Please design the piece that carries a robot's drive out through the gearbox wall to a wheel. One design serves both sides, so we need 400,000 a year. Distances are from the robot's middle plane.

Inside, a steel hexagon shaft, 2.4 mm across flats, ends at 21 mm. On one side a gear hub 5.6 mm across, on the other the shaft's own shoulder, ends at 13.6 mm. The plastic wall has a round bearing hole of 6.35 mm from 19.5 to 23 mm, with a flat face 9.5 mm across on the inside. Outside, the wheel brings a hexagon key, 4 mm across flats, which reaches in to 22.5 mm. Round the key is a sleeve, from 23.8 to 28.5 mm, whose bore narrows from 6.25 mm at its mouth to 6.15 mm at its bottom.

Torque is 6 N mm, speed about 93 rpm and bearing load 0.6 N. The piece also has to take the axle's sideways thrust. It gets no oil, and a child pushes the joints together.

This piece is bearing, stop and joint at once, so I mould it in acetal, which slides dry on the plastic wall. Pressure is only 0.6 / (6.2 x 3.5) = 0.03 MPa.

The stub is 6.2 mm across and runs directly in the hole. Outside the wall it narrows to 6.1 mm, to follow the sleeve's bore. A flange, 8.6 mm across and 1.3 mm thick, stops 0.15 mm short of the inner face and takes the thrust.

Each end has a hexagon socket with 0.05 mm of slip. Three small ribs rise toward its bottom and crush there, so the shaft or key starts easily and ends tight. The sockets are 7.4 and 6.15 mm deep, with 1.35 mm of solid plastic between them.

The mould parts at the flange, its widest line, and both ends draw along the axis. The weak place is the 0.7 mm wall at the outer socket's corners. There is no slip clutch, so forcing one wheel against the other can round the sockets.

The part in FreeCAD (millimetres):

```python
"""Coupler. Runs in the side wall and passes the shaft's torque to the wheel's key. Z = 0 is the robot's middle plane, and Z points outward."""

import FreeCAD as App
import Part
from FreeCAD import Vector
from math import cos, pi, radians, sin, tan

slip = 0.05  # play of what is only located
rib_crush = 0.15  # of the three ribs in a hexagon socket, on its diameter; 25 to 30 N push a shaft or key home
end_play = 0.15
deep_draft = 0.6
body_x = 23
bearing_boss_x = 19.5
shaft_af = 2.4
shaft_end = 21
output_hub_d = 5.6
coupler_d = 6.2
coupler_x, coupler_flange = (13.6, 28.5), (8.6, 1.3)  # flange: diameter and thickness
key_af = 4
key_length = 6


def polar(r, angle):
    return (r * cos(radians(angle)), r * sin(radians(angle)))


def turned(outline):
    """A solid of revolution about Z through the (radius, z) corners."""
    profile = Part.makePolygon([Vector(r, 0, z) for r, z in outline], True)
    return Part.Face(profile).revolve(Vector(0, 0, 0), Vector(0, 0, 1), 360)


def hexagon(af, z0, z1):
    """A hexagon bar on the Z axis, with a corner on X."""
    profile = Part.makePolygon([Vector(*polar(af / 2 / cos(pi / 6), 60 * k), z0) for k in range(6)], True)
    return Part.Face(profile).extrude(Vector(0, 0, z1 - z0))


def hex_socket(part, af, mouth, end):
    """A slip fit on a hexagon. Ribs on three flats rise by the draft toward its bottom, where they crush."""
    def rib_section(crest, z):
        return Part.makePolygon([Vector(0, crest, z), Vector(af / 8, crest + 0.3, z), Vector(-af / 8, crest + 0.3, z)], True)
    crest, r = (af - rib_crush) / 2, af / 2 + 0.3
    crush_rib = Part.makeLoft([rib_section(crest + abs(end - mouth) * tan(radians(deep_draft)), mouth), rib_section(crest, end)], True, True)
    socket = hexagon(af + slip, mouth, end)
    for k in range(3):
        socket = socket.cut(crush_rib.rotated(Vector(0, 0, 0), Vector(0, 0, 1), 120 * k))
    lead_in = turned([(0, mouth), (r, mouth), (0, mouth + (r if end > mouth else -r))])
    return part.cut(socket).cut(lead_in)


coupler_shoulder = bearing_boss_x - end_play

flange_d, flange = coupler_flange
start, end = coupler_x
r, back = coupler_d / 2, coupler_shoulder - flange
outline = [(output_hub_d / 2 - 0.5, start), (output_hub_d / 2, back), (flange_d / 2, back), (flange_d / 2, coupler_shoulder), (r, coupler_shoulder), (r, body_x), (r - 0.05, end - 0.25), (r - 0.3, end)]
coupler = turned([(0, start), *outline, (0, end)])
coupler = hex_socket(coupler, shaft_af, start, shaft_end)
coupler = hex_socket(coupler, key_af, end, end - key_length - end_play)

result = coupler
Part.show(result)
```
